As a powered prosthetic thumb closes, its tip should bend too. A single link does this, from a fixed pin near the thumb's root to a pin in the tip. In the thumb's half-open position, with the flexion axis as origin, x along the thumb and y toward the palm:

- the pins are 2.02 mm at (0, −7.5) and 2 mm at (81.3, −0.5);
- the link has a layer from 4.4 to 6.1 mm beside the thumb's mid-plane;
- an 8 mm boss round the flexion axis reaches into that layer;
- from x = 20 to 43 a metal block fills everything below y = −4.2;
- from x = 45 to 72 the link passes a 12 mm round drive centred on y = −7.5. The way between drive and shell is about 4.4 mm high at first and 3.7 mm at the far end, and the link sways in it as the thumb moves.

A knock of 100 N on the thumb's end, 29 mm beyond the tip joint, presses it open. The tip pin lies 9 mm from that joint. One link per hand, 100 a year.

The knock pulls the link with 100 × 29 / 9 = 322 N. A straight bar between the pins would run through the metal block: at x = 20 it would lie at y = −5.8, below the block's top at −4.2. The link therefore steps up and runs over block and drive. It first stays nearly level to x = 7, which keeps it about 0.4 mm off the boss when the thumb is closed.

That step puts its centre line about 3.5 mm off the line of pull at x = 16, and this sets the strength. There it is 3.2 mm wide and 1.5 mm thick. Bending gives 322 × 3.5 / 2.56 = 440 MPa and the pull adds 67 MPa, about 510 MPa in all. Toward the end of travel I estimate up to 580 MPa. Spring-hard 301 strip stands about 1,000 MPa. Soft stainless would yield.

The inner corner of this bend lies on the side that the pull stretches, and left sharp it would raise the stress further. It is therefore rounded to a 3 mm radius; there is room for that. Such a curve still adds up to 30% to the bending, which makes about 640 MPa here and up to 740 MPa toward the end of travel. The spring-hard strip stands that too.

Farther on, the offset shrinks and so does the room, so the width falls to 2.2 mm. The eyes are 4.6 mm across with 2.05 mm holes.

A flat outline like this is laser cut, and only the eyes are reamed, in a jig. A push from the other side could bow the thin strip, so that case is to be tested.

The part in CadQuery (millimetres):

```python
"""Thumb link. Bends the tip as the thumb closes, passing beside the drive.

x and y count from the flexion axis; z = 0 is the link's own mid-thickness, 5.25 mm beside the thumb's mid-plane.
"""

import math
import cadquery as cq

PLAY = 0.05
PIN_D = 2
THUMB_LINE = -7.5
TIP_LINK_PIN = (81.3, -0.5)
THUMB_LINK_THICK = 1.5
TIP_LINK_ROUND = 3  # inside the bend over the block, on the side that the pull stretches
TIP_LINK_EYE, TIP_LINK_PATH = 2.3, ((7, -7, 1.9), (16, -2.6, 1.6), (46, -1.4, 1.6), (66, -1.4, 1.1), (75, -1.3, 1.1))  # (x, y, half width) between drive and shell


def turned(point, angle, about=(0, 0)):
    """A point turned about the origin, then counted from `about`."""
    c, s = math.cos(math.radians(angle)), math.sin(math.radians(angle))
    return about[0] + c * point[0] - s * point[1], about[1] + s * point[0] + c * point[1]


def heading(a, b):
    return math.degrees(math.atan2(b[1] - a[1], b[0] - a[0]))


def lever(*eyes):
    """Circles (a, b, radius), each joined to the next by their common tangents."""
    sketch = cq.Sketch()
    for a, b, radius in eyes:
        sketch = sketch.push([(a, b)]).circle(radius).reset()
    for p, q in zip(eyes, eyes[1:]):
        way, spread = heading(p, q), math.degrees(math.acos((p[2] - q[2]) / math.dist(p[:2], q[:2])))
        corners = [turned((eye[2], 0), way + side * spread, eye) for eye, side in ((p, -1), (q, -1), (q, 1), (p, 1))]
        sketch = sketch.polygon(corners + corners[:1])
    return sketch.clean()


TIP_LINK_ENDS = ((0, THUMB_LINE), TIP_LINK_PIN)

bend_x, bend_y, bend_half = TIP_LINK_PATH[1]

profile = (
    lever((*TIP_LINK_ENDS[0], TIP_LINK_EYE), *TIP_LINK_PATH, (*TIP_LINK_PIN, TIP_LINK_EYE))
    .reset()
    .vertices(cq.selectors.NearestToPointSelector((bend_x, bend_y - bend_half, 0)))
    .fillet(TIP_LINK_ROUND)
    .reset()
)

result = (
    cq.Workplane("XY", origin=(0, 0, -THUMB_LINK_THICK / 2))
    .placeSketch(profile)
    .extrude(THUMB_LINK_THICK)
    .faces(">Z")
    .workplane(origin=(0, 0, 0))
    .pushPoints(TIP_LINK_ENDS)
    .hole(PIN_D + PLAY)
)
```
